We need 50,000 a year of the upper housing of a small servo, which closes the gear room from z = 16.2 mm above the base and carries the whole servo on a panel at z = 19.8 (cut-out 41.5 x 20.7, four 4.9 mm rubber mounts on 49 x 10). With x from the middle of the case, it holds a 10 mm bearing 3 mm wide at x = 11.5 from z = 24.9 (200 N), with a 6 mm shaft and its 0.8 mm O-ring above, a 6 mm bush at x = 0.7 (200 N) and a 3 mm bush at x = -8.3 (90 N), both 2 mm long from z = 24.85. It must clear a 15.0 mm wheel at x = 11.5 up to z = 21.8 and a 14.8 mm wheel at x = 0.7 up to z = 24.5, locate on two 1.7 mm dowels at x = 6.1, y = ±7.8, take four 2 mm screws from below on 35.5 x 15.2 that reach z = 24, fit over the 1.1 mm high lip of the case below, and keep out spray. A gasket 0.55 mm wide and 1.2 mm high lies round the lip's foot, in a groove 0.4 mm deep.

Three loaded seats, a sealed shaft and the mounting ears all have to hold one position, so they belong in one piece. At this volume I injection mould it in PA6-GF30, parted at the underside of the ears.

The 15.0 mm wheel decides the end wall. A round hollow with 0.25 mm of clearance leaves about 0.95 mm of plastic there. Over the lowest 0.5 mm the gasket's rebate thins the end and side walls to 0.45 mm.

The bushes sit in bosses with 1 mm walls, and the bearing in a boss 12.2 mm across. Ribs 0.8 mm thick tie the bushes' bosses to the sides of the roof, and all three bosses to each other, so that the 200 N loads don't rest on the thin roof alone. The O-ring's gland lies directly above the bearing.

The ears are 2.5 mm thick, each with a small rib at its root. Their holes open to the tips by 3.2 mm slots, so the rubber mounts slide in. Screw pilots of 1.7 mm run 8.8 mm deep, and the screws form their own thread. The dowel holes match the dowels' taper, without play.

The part in build123d (millimetres):

```python
"""Top cover."""

import math
from build123d import *

case_l, case_w, corner_r = 40.6, 20.2, 0.6  # at the lower seam; drops into the standard 41.5 x 20.7 servo cut-out
wall, draft, seam_break, inner_r = 1.1, 0.5, 0.1, 0.4
lower_seam, upper_seam = 3.3, 16.2
screw_x, screw_y = 17.75, 7.6
lower_cut, upper_cut, room_r = 6.0, 5.7, 1.5  # the rooms' corners are cut off round the screws
lip_h = 1.1
lip_play = 0.05
rebate_w = 0.7
rebate_h = 0.5
screw_hole_d, screw_pilot_d, screw_pilot_depth = 2.2, 1.7, 8.8
dowel_x = 6.1
dowel_y = 7.8
dowel_d = 1.7
pillar_d = 3.4
ear_z, ear_t, ear_span, ear_r = 19.8, 2.5, 56.4, 2.2
mount_l, mount_w, mount_d, mount_slot = 49, 10, 4.9, 3.2  # standard servo mounting holes, for rubber mounts
rib_w, rib_h, rib_flat, rib_l = 1.8, 1.0, 1.5, 3.9
shoulder_z, crest_x, crest_z, crest_r, ledge_blend, ledge_r = 26.3, 8.7, 27.9, 30, 3, 0.3
roof_z, roof_r = 28.8, 0.25
roof_foot = (-17.8, 19.3, 17.5)  # from x, to x, width
roof_top = (-13.3, 17.7, 16.7)
plateau_x, plateau_l, plateau_w, plateau_r, plateau_h = 7.5, 18.8, 15.4, 5.5, 0.1
boss_d, boss_z = 9.8, 29.5
label_x, label_l, label_w, label_r, label_t, label_play = -7.6, 9.4, 15.2, 0.6, 0.1, 0.1
ceiling_z, vault_z = 25.1, 27.6
vault_foot, vault_top = (-17.2, 18.4, 15.4), (-13.0, 16.9, 14.6)
output_x = 11.5
tip_z = 33.4
shaft_hole_d = 6.2
gland_d = 7.3
gland_h = 0.9
motor_pinion, first_wheel = (0.3, 8, 0.55, 0.02), (0.3, 52, -0.55, 0.03)
third_pinion, output_wheel = (0.4, 18, 0.25, 0.02), (0.4, 36, -0.25, 0.01)
tip_gap = 0.25
end_float, wheel_gap, standoff = 0.15, 0.4, 0.1  # the gears' play along their axes, and the gap at which wheels pass each other
first_z, first_t, second_t, output_face, third_t = 15.7, 1.0, 1.2, 3.1, 2.3
sleeve_flange_t = 0.2
wide_bush_d, pivot_bush_d, bush_l, knurl_bite, boss_wall = 6.0, 3.0, 2.0, 0.1, 1.0
seat_lead_in = 0.3
lead_in = 0.15
upper_bearing = (6, 10, 3)
seat_d = 12.2
web_t = 0.9


def pitch_r(gear):
    return gear[0] * gear[1] / 2


def tip_r(gear):
    return pitch_r(gear) + gear[0] * (1 + gear[2])


middle_x = output_x - pitch_r(output_wheel) - pitch_r(third_pinion)
motor_x = middle_x - pitch_r(first_wheel) - pitch_r(motor_pinion)
slope = math.tan(math.radians(draft))
waist = (upper_seam - lower_seam) * slope  # what the draft takes off the middle case
ear_inset = waist - (ear_z - upper_seam) * slope
second_z = output_z = first_z + first_t + wheel_gap
third_pinion_z = second_z + second_t + wheel_gap
output_top = third_pinion_z + output_face
third_z = output_top + wheel_gap
third_top = third_z + third_t
upper_bearing_z = third_top + wheel_gap
sleeve_top = third_top + sleeve_flange_t
top_bush_z = sleeve_top + end_float
boss_face_z = top_bush_z + standoff
gland_z = upper_bearing_z + upper_bearing[2] + end_float
dowel_places = [(dowel_x, -dowel_y), (dowel_x, dowel_y)]
screw_places = [(x, y) for x in (-screw_x, screw_x) for y in (-screw_y, screw_y)]
standing = (Align.CENTER, Align.CENTER, Align.MIN)


def level(z):
    return Plane.XY.offset(z)


def case_plan(z, inset=0.0):
    """The outside of the case at height z."""
    with BuildSketch(level(z)) as plan:
        RectangleRounded(case_l - 2 * inset, case_w - 2 * inset, corner_r - inset)
    return plan.sketch


def room_plan(z, inset=0.0, cut=lower_cut):
    """The eight-sided room between the four screws, at height z."""
    with BuildSketch(level(z)) as plan:
        Rectangle(case_l - 2 * (wall + inset), case_w - 2 * (wall + inset))
        chamfer(plan.vertices(), cut - inset * (2 - math.sqrt(2)))
        fillet(plan.vertices(), room_r - inset)
    return plan.sketch


def roof_plan(z, sizes):
    start, end, width = sizes
    with BuildSketch(level(z)) as plan:
        with Locations(((start + end) / 2, 0)):
            Rectangle(end - start, width)
    return plan.sketch


def pillar_plan(z):
    """The top cover's two pillars that take the dowels; each runs into its side wall."""
    with BuildSketch(level(z)) as plan:
        with Locations((dowel_x, dowel_y + pillar_d / 2), (dowel_x, -dowel_y - pillar_d / 2)):
            SlotOverall(2 * pillar_d, pillar_d, rotation=90)
    return plan.sketch


def dowel_r(z):
    return dowel_d / 2 - (z - upper_seam - lip_h) * slope


def turned(*points):
    """A half section through (radius, z) points, to be revolved about z."""
    with BuildSketch(Plane.XZ) as section:
        Polygon(*points, align=None)
    return section.sketch


half_l, pillar_z = case_l / 2 - ear_inset, upper_seam + lip_h + standoff
with BuildPart() as cover:
    # Body, with a ledge that rises to a crest beside the shaft
    extrude(case_plan(ear_z, ear_inset), roof_z - ear_z, taper=draft)
    with BuildSketch(Plane.XZ) as sky:
        Polygon((-case_l, shoulder_z), (roof_foot[0], shoulder_z), (crest_x, crest_z), (roof_foot[1], shoulder_z), (case_l, shoulder_z), (case_l, tip_z), (-case_l, tip_z), align=None)
        fillet(sky.vertices().filter_by_position(Axis.X, roof_foot[0], roof_foot[1]).sort_by(Axis.X)[::2], ledge_blend)
        fillet(sky.vertices().filter_by_position(Axis.X, crest_x - 1, crest_x + 1), crest_r)
    extrude(amount=case_w, both=True, mode=Mode.SUBTRACT)
    fillet(cover.edges().filter_by(lambda e: e.center().Z > shoulder_z - 0.01 and abs(e.center().Y) > 1), ledge_r)
    extrude(case_plan(ear_z, ear_inset), upper_seam - ear_z, taper=draft)
    chamfer(cover.edges().group_by(Axis.Z)[0], seam_break)

    # Raised roof with its slopes, plateau, shaft boss and label recess
    with BuildPart() as roof:
        loft([roof_plan(shoulder_z, roof_foot), roof_plan(roof_z, roof_top)])
        fillet(roof.edges().filter_by(lambda e: e.center().Z > shoulder_z + 0.1), roof_r)
    with BuildSketch(level(roof_z)):
        with Locations((plateau_x, 0)):
            RectangleRounded(plateau_l, plateau_w, plateau_r)
    extrude(amount=plateau_h)
    with Locations((output_x, 0, roof_z)):
        Cone(boss_d / 2, boss_d / 2 - 0.1, boss_z - roof_z, align=standing)
    fillet(cover.edges().group_by(Axis.Z)[-1], roof_r)
    with BuildSketch(level(roof_z)):
        with Locations((label_x, 0)):
            RectangleRounded(label_l + 2 * label_play, label_w + 2 * label_play, label_r + label_play)
    extrude(amount=-label_t, mode=Mode.SUBTRACT)

    # Ears with open holes and a rib each
    with BuildSketch(level(ear_z)):
        RectangleRounded(ear_span, case_w - 2 * ear_inset, ear_r)
    extrude(amount=ear_t, taper=draft)
    with BuildSketch(level(ear_z)):
        with GridLocations(mount_l, mount_w, 2, 2):
            Circle(mount_d / 2)
        with GridLocations(ear_span, mount_w, 2, 2):
            Rectangle(ear_span - mount_l, mount_slot)
    extrude(amount=ear_t, mode=Mode.SUBTRACT)
    with BuildSketch(Plane.XZ):
        ear_top = ear_z + ear_t
        Polygon((half_l - 0.5, ear_top), (half_l + rib_l, ear_top), (half_l + rib_flat, ear_top + rib_h), (half_l - 0.5, ear_top + rib_h), align=None)
        mirror(about=Plane.YZ)
    extrude(amount=rib_w / 2, both=True)

    # Gear room with the dowels' pillars and a hollow for the output wheel, gasket rebate and screw pilots
    with BuildPart(mode=Mode.SUBTRACT) as room:
        extrude(room_plan(upper_seam, waist, upper_cut), ceiling_z - upper_seam, taper=draft)
        fillet(room.edges().group_by(Axis.Z)[-1], inner_r)
        with BuildPart() as vault:
            loft([roof_plan(ceiling_z, vault_foot), roof_plan(vault_z, vault_top)])
            fillet(vault.edges().filter_by(lambda e: e.center().Z > ceiling_z + 0.1), inner_r)
            extrude(room_plan(ceiling_z, 2 * waist + inner_r, upper_cut), roof_z - ceiling_z, taper=draft, mode=Mode.INTERSECT)
        with Locations((output_x, 0, upper_seam)):
            Cone(tip_r(output_wheel) + tip_gap + 0.03, tip_r(output_wheel) + tip_gap - 0.03, third_z - upper_seam, align=standing)
        extrude(pillar_plan(pillar_z), roof_z - pillar_z, taper=-draft, mode=Mode.SUBTRACT)
    with Locations(level(pillar_z)), Locations(*dowel_places):
        Cone(dowel_r(pillar_z), dowel_r(third_top), third_top - pillar_z, align=standing, mode=Mode.SUBTRACT)
        Cone(dowel_d / 2 + lead_in, dowel_d / 2 - lead_in, 2 * lead_in, align=standing, mode=Mode.SUBTRACT)
    extrude(room_plan(upper_seam, waist + lip_play - rebate_w, upper_cut), rebate_h, mode=Mode.SUBTRACT)
    with Locations(level(upper_seam)), Locations(*screw_places):
        Cone(screw_pilot_d / 2 + 0.03, screw_pilot_d / 2 - 0.04, screw_pilot_depth, align=standing, mode=Mode.SUBTRACT)
        Cone(screw_hole_d / 2, screw_pilot_d / 2, 0.6, align=standing, mode=Mode.SUBTRACT)

    # Bosses for the upper bushes; ribs lead the tooth forces to the side walls and to the bearing's seat
    bushes = ((middle_x, wide_bush_d), (motor_x, pivot_bush_d))
    with BuildSketch(level(ceiling_z)):
        with Locations((motor_x, 0), (middle_x, 0)):
            Rectangle(web_t - 0.1, vault_foot[2] + 0.4)
        with Locations((motor_x, 0)):
            Rectangle(output_x - motor_x, web_t - 0.1, align=(Align.MIN, Align.CENTER))
    extrude(amount=vault_z + standoff - ceiling_z, taper=-draft)
    for x, d in bushes:
        with Locations((x, 0, boss_face_z)):
            Cone(d / 2 + boss_wall, d / 2 + boss_wall + 0.05, vault_z - top_bush_z, align=standing)
            Cylinder((d - knurl_bite) / 2, bush_l - standoff, align=standing, mode=Mode.SUBTRACT)
            Cone(d / 2 + lead_in, d / 2 - lead_in, 2 * lead_in, align=standing, mode=Mode.SUBTRACT)

    # Bearing seat and seal gland
    seat_r = upper_bearing[1] / 2
    with Locations((output_x, 0, boss_face_z)):
        Cone(seat_d / 2, seat_d / 2 + 0.05, vault_z + 0.2 - boss_face_z, align=standing)
    with BuildPart(mode=Mode.PRIVATE) as seat:
        revolve(turned((0, boss_face_z), (seat_r + seat_lead_in, boss_face_z), (seat_r, boss_face_z + seat_lead_in), (seat_r, gland_z), (gland_d / 2 + lead_in, gland_z),
                       (gland_d / 2, gland_z + lead_in), (gland_d / 2, gland_z + gland_h), (shaft_hole_d / 2, gland_z + gland_h), (shaft_hole_d / 2, boss_z), (0, boss_z)))
    with Locations((output_x, 0)):
        add(seat.part, mode=Mode.SUBTRACT)

result = cover.part
```
